Where a transformer's neutral terminal passes through the cover, hot oil must stay in and rain must stay out. A porcelain insulator with a flat foot of 88 diameter stands over a 56 hole in a flat steel plate, and its 52 spigot reaches down through the hole; the stem's nut draws the foot toward the plate until 2.5 is left between them. The seal in that gap sees mineral oil at -25 to 100 C and up to 35 kPa, must keep the brittle foot off the steel, and should stay in place while the insulator is being fitted; one goes into each of 200 transformers a year.

A flat ring of NBR fills the gap, as this rubber stands hot mineral oil. It is 3 thick, so the nut squeezes it by 0.5, or 17%.

The outside is 88, the same as the porcelain's foot. The whole foot then lies on rubber, and no part of its rim can touch the steel. Between the 56 hole and the outer edge the ring seals over a width of 16.

The bore is 50.5, which is 1.5 less than the spigot. The ring is stretched on, centres itself, and cannot slip sideways while the insulator is lowered into its hole.

With one to a transformer, a cutting die would serve only 200 rings a year, so the ring is laser-cut from sheet.

CAD program (FreeCAD, mm):

```python
"""Neutral gasket."""

import FreeCAD as App
import Part
from FreeCAD import Vector

GASKET_T = 3
NEUTRAL_HOLE = 56
NEUTRAL_FOOT = 88
SPIGOT_PLAY = 4
d = NEUTRAL_FOOT
bore = NEUTRAL_HOLE - SPIGOT_PLAY - 1.5
h = GASKET_T

part = Part.makeCylinder(d / 2, h)
part = part.cut(Part.makeCylinder(bore / 2, h + 2, Vector(0, 0, -1)))

result = part
Part.show(result)
```
